Core of a sealed sail servo, closed by covers above and below. Datum: centre of the base, z up, y lengthwise; millimetres.
1. Outline 44x23. Covers meet it at z 3.5 and 27, each with a 1 mm cord seal. Four 2 mm screws pass through on 18.4x39.4.
2. Motor below: 17x20, axis y −9.95, face z 24.2, 6 mm boss, two M2 holes 12 apart. Its 3.2 mm pinion reaches z 28.7.
3. Gear pins, 2 mm: y −1.2 from z 25, 80 N; y −11 from z 29.9, under a rotating bell of 10 mm bore, ceiling z 32.8. A 15.3 mm wheel drops over the first to z 27.2.
4. Bearing, 6 mm bore: y 10.3, z 28.9 to 32.4, 245 N sideways. A 3 mm sensor shaft passes through it; sensor 10 mm square, screws 14.4 apart.
5. Board 16.4x31.6, top at z 3.9.
6. Lead, three cores 1.4 thick side by side, leaves at +y, z 5.6, through a rubber grommet, 7.4x4.4 in the wall before it is squeezed, and gets tugged.
7. 20,000 yearly; salt spray.

Motor, gear pins, sensor and board all locate on this part, so I make it one moulding in PBT with 30% glass, with a 1.8 mm deck between motor and gears.

The outer pin stands almost over the motor's pinion. A hood 8 mm across bridges the pinion and carries the pin's boss inside the bell. It is cut back on one side so that the 15.3 mm wheel drops past with 0.15 mm to spare.

The bearing sits on a hollow post, 7.2 mm thick below and 6 mm at the seat. At that step 245 N x 1.75 mm gives about 23 MPa. A 1.5 mm fillet spreads the load into the deck.

Pin sockets are drawn at 1.99 mm, but may come out of the mould anywhere from 1.985 to 2.05 mm. A pin can thus be 0.05 mm loose. The upper cover traps it, and until that is on, the case must stay upright. Ribs under the deck steady the motor, and four more hold the board down. Two of these four stand so near the sensor's screw bosses that separate bosses would leave slots of only 0.35 mm, and mould steel that thin and 3.7 mm high won't last. So both bosses run on into these ribs, from the deck down to the bosses' ends at z 20.5. One jaw presses on the lead.

The upper joint has a spigot 1 mm high with a groove 0.75 deep round it, which squeezes the cord by a quarter. The screw passages run outside it. The outer walls and the long ribs have 0.5° of draft.

The model, in build123d:

```python
"""Middle case."""

import math
from collections import namedtuple
from build123d import *

CASE_W = 23
CASE_L = 44
LOWER_SEAM, MAIN_SEAM, SEAM_BREAK = 3.5, 27, 0.2
CORNER_R = 1.5
CREASE_R = 0.25
WALL, RIB, RIB_ROOT, DRAFT, LEAD_IN, INSIDE_R = 1.5, 1, 1.3, 0.5, 0.3, 0.5
TAPER = 0.1  # draft of a short moulded hub or bore, on the radius
SPIGOT_W, SPIGOT_L, SPIGOT_CUT, SPIGOT_R, SPIGOT_H, SPIGOT_PLAY = 19.1, 40.1, 4.8, 1.5, 1, 0.05
GROOVE_W = 1.25
GROOVE_DEPTH = 0.75
SCREW_X = 18.4
SCREW_Y = 39.4
SCREW_CLEAR = 2.2
SCREW_PILOT = 1.7
TIP_ROOM = 0.5
Gear = namedtuple("Gear", "module teeth shift thinned depth", defaults=(0.02, 2.25))
MOTOR_PINION, WHEEL_1 = Gear(0.25, 10, 0.4, 0, 2.45), Gear(0.25, 60, -0.4, 0.09, 2.45)  # runs with its centres 0.1 off either way
PINION_2, WHEEL_3 = Gear(0.4, 10, 0.4), Gear(0.4, 39, -0.4)
PINION_3, OUTPUT_WHEEL = Gear(0.5, 10, 0.4), Gear(0.5, 36, -0.4, 0.03)


def centres(pinion, wheel):
    return pinion.module * (pinion.teeth + wheel.teeth) / 2


OUTPUT_Y = 10.3
MIDDLE_Y = OUTPUT_Y - centres(PINION_3, OUTPUT_WHEEL)
OUTER_Y = MIDDLE_Y - centres(PINION_2, WHEEL_3)
MOTOR_Y = MIDDLE_Y - centres(MOTOR_PINION, WHEEL_1)
DECK_TOP, DECK_T, END_PLAY, HOOD_GAP = 26, 1.8, 0.1, 0.15
DECK_UNDER = DECK_TOP - DECK_T
PIN_BOSS_D = 4.4
DECK_SOCKET = 1.99
MIDDLE_PIN_Z = DECK_TOP - 1
HOOD_D, HOOD_TOP, HOOD_ROOF = 8, 29.9, 0.9
GEAR_1_Z = 27.2
WHEEL_2_Z = 28.9
BELL_DEPTH = 3.9
GEAR_2_Z = WHEEL_2_Z + BELL_DEPTH
OUTER_BOSS_TOP = GEAR_2_Z - END_PLAY
BEARING_BORE = 6
BEARING_W = 3.5
OUTPUT_Z = 28.9
POST_D = 7.2
POST_ROOT_R = 1.5  # the post alone carries the lower bearing's load into the deck
MOTOR_D = 17
MOTOR_BOSS_D = 6
MOTOR_SCREW_PITCH = 12
POCKET_PLAY = 0.1
POT_W = 10
POT_H = 4.5
POT_COLLAR_D = 4.5
POT_COLLAR_H = 1.2
POT_FENCE_H = 2.5
POT_EAR_T = 1
POT_SCREW_PITCH = 14.4
POT_SCREW_L = 5
POT_BOSS_W = 4.4
POT_PEG_AT, POT_PEG_D, POT_PEG_H = (3.3, 3.3), 1.5, 0.9
POST_BORE, POT_Z = 3.4, DECK_UNDER - 0.2  # the potentiometer hangs clear of the deck, so that its ears seat
BOARD_T = 0.8
BOARD_Z = 3.1
LEDGE_YS, LEDGE_X, BOARD_PLAY, PARTITION_Z = (2.8, 13.5), 7, 0.2, 6.5
CLAMP_Y, CLAMP_W, CLAMP_GAP, CLAMP_WEB_Z = 17.1, 7, 1.1, 8.6  # two jaws pinch the lead by a fifth as the case is closed
NOTCH_W, NOTCH_H, NOTCH_DRAFT = 7, 4, 3
LEAD_Z = 5.6
ON_FLOOR = (Align.CENTER, Align.CENTER, Align.MIN)


def level(z):
    return Plane.XY.offset(z)


def slope(angle):
    return math.tan(math.radians(angle))


def rims(part, z, radius):
    """The round edges of that radius at that height."""
    return [e for e in part.edges().filter_by(GeomType.CIRCLE) if abs(e.radius - radius) < 0.01 and abs(e.arc_center.Z - z) < 0.01]


def tip_d(gear):
    return gear.module * (gear.teeth + 2 + 2 * gear.shift)


def case_outline(z):
    """The outside of the case at that height; it is widest at the lower seam."""
    inset = abs(z - LOWER_SEAM) * slope(DRAFT)
    with BuildSketch(level(z)) as outline:
        RectangleRounded(CASE_W - 2 * inset, CASE_L - 2 * inset, CORNER_R - inset)
    return outline.sketch


def octagon(z, grown=0.0):
    """The spigot's outline, grown all round."""
    with BuildSketch(level(z)) as outline:
        Rectangle(SPIGOT_W + 2 * grown, SPIGOT_L + 2 * grown)
        chamfer(outline.vertices(), SPIGOT_CUT + 2 * grown * slope(22.5) * math.sqrt(0.5))
        fillet(outline.vertices(), SPIGOT_R + grown)
    return outline.sketch


def well(z, grown, depth):
    """An eight-sided room that opens at z, with draft and a rounded floor; it runs up if depth is positive."""
    with BuildPart() as room:
        extrude(octagon(z, grown), amount=depth, taper=DRAFT)
        fillet(room.edges().group_by(Axis.Z)[-1 if depth > 0 else 0], min(INSIDE_R, (SPIGOT_R + grown) / 2))
    return room.part


def sealing_rim():
    """A spigot that stands on z = 0, with a lead-in at its top."""
    with BuildPart() as rim:
        extrude(octagon(0), amount=SPIGOT_H)
        chamfer(rim.edges().group_by(Axis.Z)[-1], LEAD_IN)
        extrude(octagon(0, -RIB), amount=SPIGOT_H, mode=Mode.SUBTRACT)
    return rim.part


def gasket_groove():
    """The groove that hangs under z = 0, round the spigot."""
    with BuildPart() as groove:
        extrude(octagon(0, GROOVE_W), amount=-GROOVE_DEPTH)
        extrude(octagon(0), amount=-GROOVE_DEPTH, mode=Mode.SUBTRACT)
    return groove.part


def pinion_hood():
    """The bridge over the motor pinion that carries the outer pin; it is cut back so that gear 1 drops past it."""
    with BuildPart() as hood:
        with BuildSketch(level(DECK_TOP)):
            with Locations((0, MOTOR_Y)):
                Circle(HOOD_D / 2)
        extrude(amount=HOOD_TOP - DECK_TOP, taper=DRAFT)
        with Locations((0, OUTER_Y, HOOD_TOP)):
            Cylinder(PIN_BOSS_D / 2, OUTER_BOSS_TOP - HOOD_TOP, align=ON_FLOOR)
        with Locations((0, MIDDLE_Y, DECK_TOP)):
            clear, height = tip_d(WHEEL_1) / 2 + HOOD_GAP, GEAR_2_Z - DECK_TOP
            Cone(clear, clear + height * slope(DRAFT), height, align=ON_FLOOR, mode=Mode.SUBTRACT)
    return hood.part


def hood_room():
    with BuildPart() as room:
        Cone(MOTOR_BOSS_D / 2, MOTOR_BOSS_D / 2 - TAPER, HOOD_TOP - HOOD_ROOF - DECK_TOP, align=ON_FLOOR)
    return room.part


def board_ledges():
    """Four ribs that the board lies under; their toes reach down inside the bottom cover's spigot."""
    wall_x = SPIGOT_W / 2 + RIB / 2
    with BuildPart() as ledges:
        with BuildSketch(level(DECK_UNDER)):
            with Locations(*[(side * (LEDGE_X + wall_x) / 2, y) for side in (-1, 1) for y in LEDGE_YS]):
                Rectangle(wall_x - LEDGE_X, RIB_ROOT)
        extrude(amount=BOARD_Z + BOARD_T - DECK_UNDER, taper=DRAFT)
        with Locations(level(LOWER_SEAM)), PolarLocations(SPIGOT_W / 2 - RIB - BOARD_PLAY, 2):
            Box(2 * RIB, SPIGOT_L, SPIGOT_H + BOARD_PLAY, align=(Align.MIN, Align.CENTER, Align.MIN), mode=Mode.SUBTRACT)
    return ledges.part


def clamp_jaw(root_z, face_z):
    """One jaw of the lead's clamp, with rounded edges where it presses into the insulation."""
    with BuildPart() as jaw:
        with BuildSketch(level(root_z)):
            with Locations((0, CLAMP_Y)):
                Rectangle(CLAMP_W, WALL)
        extrude(amount=face_z - root_z, taper=DRAFT)
        fillet(jaw.edges().group_by(Axis.Z)[-1 if face_z > root_z else 0].filter_by(Axis.X), CREASE_R)
    return jaw.part


def notch():
    """The grommet's notch, from the outside of the end wall at y = 0 inward."""
    with BuildPart() as cut:
        with BuildSketch(Plane.XZ):
            Trapezoid(NOTCH_W, NOTCH_H, 90 - NOTCH_DRAFT, align=(Align.CENTER, Align.MIN))
        extrude(amount=2 * WALL)
    return cut.part


height, wall_x = MAIN_SEAM - LOWER_SEAM, SPIGOT_W / 2 + RIB / 2
motor_side, pot_side = MOTOR_D / 2 + POCKET_PLAY, POT_W / 2 + POCKET_PLAY
with BuildPart() as case:
    extrude(case_outline(LOWER_SEAM), amount=height, taper=DRAFT)
    # All that follows is inside, but for the lead's notch
    add(well(LOWER_SEAM, SPIGOT_PLAY, DECK_UNDER - LOWER_SEAM), mode=Mode.SUBTRACT)
    add(well(MAIN_SEAM, -RIB, DECK_TOP - MAIN_SEAM), mode=Mode.SUBTRACT)
    with Locations(level(MAIN_SEAM)):
        add(sealing_rim())
        add(gasket_groove(), mode=Mode.SUBTRACT)
    # On the deck: hood, middle pin's boss, and the post for the lower bearing
    add(pinion_hood())
    with Locations((0, MIDDLE_Y, DECK_TOP)):
        Cylinder(PIN_BOSS_D / 2, GEAR_1_Z - END_PLAY - DECK_TOP, align=ON_FLOOR)
    with Locations((0, OUTPUT_Y, DECK_TOP)):
        Cylinder(POST_D / 2, OUTPUT_Z - DECK_TOP, align=ON_FLOOR)
        Cylinder(BEARING_BORE / 2, OUTPUT_Z + BEARING_W - DECK_TOP, align=ON_FLOOR)
    fillet(rims(case, DECK_TOP, POST_D / 2), POST_ROOT_R)
    # Under the deck: the motor's pocket of a partition and three ribs; the end rib runs on down and keys the bottom cover
    with BuildSketch(level(DECK_UNDER)):
        with Locations((0, MOTOR_Y + motor_side)):
            Rectangle(2 * wall_x, RIB_ROOT, align=(Align.CENTER, Align.MIN))
        with Locations((0, MOTOR_Y)):
            with PolarLocations(motor_side, 2):
                Rectangle(wall_x - motor_side, RIB_ROOT, align=(Align.MIN, Align.CENTER))
    extrude(amount=PARTITION_Z - DECK_UNDER, taper=DRAFT)
    with BuildSketch(level(DECK_UNDER)):
        with Locations((0, MOTOR_Y - motor_side)):
            Rectangle(RIB_ROOT, SPIGOT_L / 2 + RIB / 2 + MOTOR_Y - motor_side, align=(Align.CENTER, Align.MAX))
    extrude(amount=LOWER_SEAM + POCKET_PLAY - DECK_UNDER, taper=DRAFT)
    add(board_ledges())
    # The upper jaw of the lead's clamp, tied to the end wall above the grommet
    add(clamp_jaw(DECK_UNDER, LEAD_Z + CLAMP_GAP / 2))
    with BuildSketch(level(DECK_UNDER)):
        with Locations((0, CLAMP_Y)):
            Rectangle(RIB_ROOT, SPIGOT_L / 2 + RIB / 2 - CLAMP_Y, align=(Align.CENTER, Align.MIN))
    extrude(amount=CLAMP_WEB_Z - DECK_UNDER, taper=DRAFT)
    # The potentiometer's fence, screw bosses and the hole for its peg
    with BuildSketch(level(DECK_UNDER)):
        with Locations((0, OUTPUT_Y)):
            RectangleRounded(2 * (pot_side + RIB), 2 * (pot_side + RIB), RIB)
            Rectangle(2 * pot_side, 2 * pot_side, mode=Mode.SUBTRACT)
    extrude(amount=-POT_FENCE_H)
    with BuildSketch(level(DECK_UNDER)):
        # The bosses run on into the board's ribs: a slot of 0.35 between them would need mould steel too thin to last
        with Locations((0, OUTPUT_Y - POT_BOSS_W / 2)), GridLocations(pot_side + wall_x, 0, 2, 1):
            Rectangle(wall_x - pot_side, LEDGE_YS[1] - OUTPUT_Y + POT_BOSS_W / 2, align=(Align.CENTER, Align.MIN))
    extrude(amount=POT_Z - POT_H + POT_EAR_T - DECK_UNDER, taper=DRAFT)
    with Locations((0, OUTPUT_Y, POT_Z - POT_H)), PolarLocations(POT_SCREW_PITCH / 2, 2):
        Cylinder(SCREW_PILOT / 2, POT_SCREW_L + TIP_ROOM, align=ON_FLOOR, mode=Mode.SUBTRACT)
    with Locations((0, OUTPUT_Y, DECK_UNDER)), Locations(POT_PEG_AT):
        Cylinder(POT_PEG_D / 2 + POCKET_PLAY, POT_PEG_H, align=ON_FLOOR, mode=Mode.SUBTRACT)
    # Holes through the deck
    with Locations((0, MOTOR_Y, DECK_UNDER)):
        Cylinder(MOTOR_BOSS_D / 2, DECK_T, align=ON_FLOOR, mode=Mode.SUBTRACT)
        with PolarLocations(MOTOR_SCREW_PITCH / 2, 2):
            Cylinder(SCREW_CLEAR / 2, DECK_T, align=ON_FLOOR, mode=Mode.SUBTRACT)
    with Locations((0, MOTOR_Y, DECK_TOP)):
        add(hood_room(), mode=Mode.SUBTRACT)
    with Locations((0, OUTPUT_Y, DECK_UNDER)):
        Cylinder(POT_COLLAR_D / 2, POT_COLLAR_H, align=ON_FLOOR, mode=Mode.SUBTRACT)
        Cone(POST_BORE / 2 + TAPER, POST_BORE / 2, OUTPUT_Z + BEARING_W - DECK_UNDER, align=ON_FLOOR, mode=Mode.SUBTRACT)
    with Locations((0, MIDDLE_Y, MIDDLE_PIN_Z), (0, OUTER_Y, HOOD_TOP)):
        Cylinder(DECK_SOCKET / 2, PIN_BOSS_D, align=ON_FLOOR, mode=Mode.SUBTRACT)
    with Locations(level(LOWER_SEAM)), GridLocations(SCREW_X, SCREW_Y, 2, 2):
        Cone(SCREW_CLEAR / 2 + height * slope(DRAFT), SCREW_CLEAR / 2, height, align=ON_FLOOR, mode=Mode.SUBTRACT)
    with Locations((0, CASE_L / 2, LOWER_SEAM)):
        add(notch(), mode=Mode.SUBTRACT)
    chamfer(rims(case, OUTPUT_Z + BEARING_W, BEARING_BORE / 2) + rims(case, GEAR_1_Z - END_PLAY, DECK_SOCKET / 2)
            + rims(case, DECK_UNDER, MOTOR_BOSS_D / 2) + rims(case, DECK_UNDER, POT_COLLAR_D / 2), LEAD_IN)
    chamfer(rims(case, OUTER_BOSS_TOP, DECK_SOCKET / 2), SEAM_BREAK)

result = case.part
```
